- One long side of the plinth that lifts a control cabinet 160 mm above a vehicle's deck.
- Datum: deck top, the vehicle's centreline (y), and the outer face of the plinth's first end plate (x).
- End plates, 5 mm steel and 700 wide, fill x = 0 to 5 and 657 to 662; this part is welded between them.
- To the deck: M10 screws at x = 97 and 572, y = 310, heads 16 across, driven from above before the cabinet is on.
- To the cabinet: M10 screws from above at x = 252 and 512, y = 310. Nobody can reach beneath.
- Cables rise inside y = 200; keep out.
- Load: half of a 220 kg cabinet, at 2 g over bumps. A transformer hangs on the cabinet's back, toward x = 0, so the weight lies almost over the screws at x = 252.
- 20 a year.

Screws go down into the deck and down from the cabinet, so the side needs a flange at each level. A channel folded from 5 mm S235 gives both in one laser-cut piece, 652 mm long and 160 mm high.

The web faces outward, flush with the end plates, and closes the plinth. The flanges are 70 mm wide. They reach in to y = 280, which leaves 80 mm to the cables.

The cabinet screw at x = 252 brings nearly all of this side's 2.2 kN, 35 mm from the web. Spread over 100 mm of flange, that bends it with about 180 MPa, under the 235 MPa at which S235 yields.

The deck screws' holes are 11 mm. Above each deck screw the top flange has a 20 mm hole, which passes the 16 mm head and its driver. The top flange's own two holes have room beneath for weld nuts, so the cabinet is screwed down from above alone. The nuts, DIN 929 M10, have a 12.5 mm collar, which would not enter an 11 mm hole, so these two holes are cut to 12.5 H11.

The model, in build123d:

```python
"""Plinth side A. A channel with its web outward, for the near side, which lies at negative y. The brief's x = 0 is x = 158 here."""

import math
from build123d import *

def grid(xs, ys):
    return [(x, y) for x in xs for y in ys]


def both(*values):
    return [side * v for v in values for side in (-1, 1)]


ADD, CUT = Mode.ADD, Mode.SUBTRACT
REAR = (1, 0, 0)
CLEAR = {3: 3.4, 4: 4.5, 5: 5.5, 6: 6.6, 8: 9, 10: 11, 12: 13.5, 16: 17.5}  # ISO 273 medium holes
TUBE = 60
CROSS_X = (-1060, -945, -150, 200, 785, 1060)
PLINTH_FRONT, PLINTH_BACK, PLINTH_HALF, PLINTH_HIGH, PLINTH_FLANGE, PLINTH_T, PLINTH_BOLT_Y, PLINTH_LUG = 158, 820, 350, 160, 70, 5, 310, 50
CAB_BOLTS = grid((410, 670), both(PLINTH_BOLT_Y))


def level(z):
    return Plane.XY.offset(z)


def facing(way, origin=(0, 0, 0), x=None):
    return Plane(origin, x or ((0, 1, 0) if way[0] else (1, 0, 0)), way)


def ahead(x, z=0):
    return facing(REAR, (x, 0, z))


def pattern(solid, on, at, mode):
    add([solid.moved(on.location * Pos(*p)) for p in at], mode=mode)


def disc(d, z0, z1, on=Plane.XY, at=((0, 0),), mode=ADD):
    pattern(Solid.make_cylinder(d / 2, abs(z1 - z0), level(min(z0, z1))), on, at, mode)


def drill(d, at, depth, on=Plane.XY):
    """Plain holes, from the plane inward."""
    disc(d, -depth, 0, on, at, CUT)


def folded(faces, t, r):
    """A sheet under flat faces, given by their outside corners, anticlockwise; neighbours share an edge, which is bent at radius r."""
    faces = [[Vector(p) for p in face] for face in faces]
    normals = [sum((a.cross(b) for a, b in zip(f, [*f[1:], f[0]])), Vector()).normalized() for f in faces]
    flats, bends = [list(f) for f in faces], []
    for k, (first, second) in enumerate(zip(faces, faces[1:])):
        i = next(i for i in range(len(first)) if first[i - 1] in second and first[i] in second)
        p, q, m, n = first[i - 1], first[i], normals[k], normals[k + 1]
        along, angle = (q - p).normalized(), m.get_angle(n)
        outward = m.cross(n).dot(along) > 0
        back = (r + t * outward) * math.tan(math.radians(angle / 2))
        u, v = m.cross(along) * back, along.cross(n) * back
        flats[k][i - 1], flats[k][i], flats[k + 1][second.index(p)], flats[k + 1][second.index(q)] = p + u, q + u, p + v, q + v
        strip = Face(Wire.make_polygon([p + u, q + u, q + u - m * t, p + u - m * t]))
        bends.append(Solid.revolve(strip, angle, Axis(p + u + m * (-r - t if outward else r), m.cross(n))))
    add([*(Solid.extrude(Face(Wire.make_polygon(f)), n * -t) for f, n in zip(flats, normals)), *bends])


def strip(profile, z0, z1, t, r, on=Plane.XY):
    """A sheet bent to a profile, which runs along its outside with the sheet on the left."""
    folded([[on.from_local_coords(p) for p in ((*a, z0), (*b, z0), (*b, z1), (*a, z1))] for a, b in zip(profile, profile[1:])], t, r)


def plinth_bolts():
    return grid((CROSS_X[3] + (TUBE + PLINTH_LUG) / 2, CROSS_X[4] - (TUBE + PLINTH_LUG) / 2), both(PLINTH_BOLT_Y))


mirrored = False

inner = PLINTH_FLANGE - PLINTH_HALF
with BuildPart() as side:
    strip([(inner, PLINTH_HIGH), (-PLINTH_HALF, PLINTH_HIGH), (-PLINTH_HALF, 0), (inner, 0)], PLINTH_FRONT + PLINTH_T, PLINTH_BACK - PLINTH_T, PLINTH_T, 5, ahead(0))
    drill(CLEAR[10], [p for p in plinth_bolts() if p[1] < 0], PLINTH_T, level(PLINTH_T))
    drill(12.5, [p for p in CAB_BOLTS if p[1] < 0], PLINTH_T, level(PLINTH_HIGH))  # H11, for the weld nuts' collars
    drill(20, [p for p in plinth_bolts() if p[1] < 0], PLINTH_T, level(PLINTH_HIGH))  # for the driver
    if mirrored:
        mirror(about=Plane.XZ, mode=Mode.REPLACE)

result = side.part
```
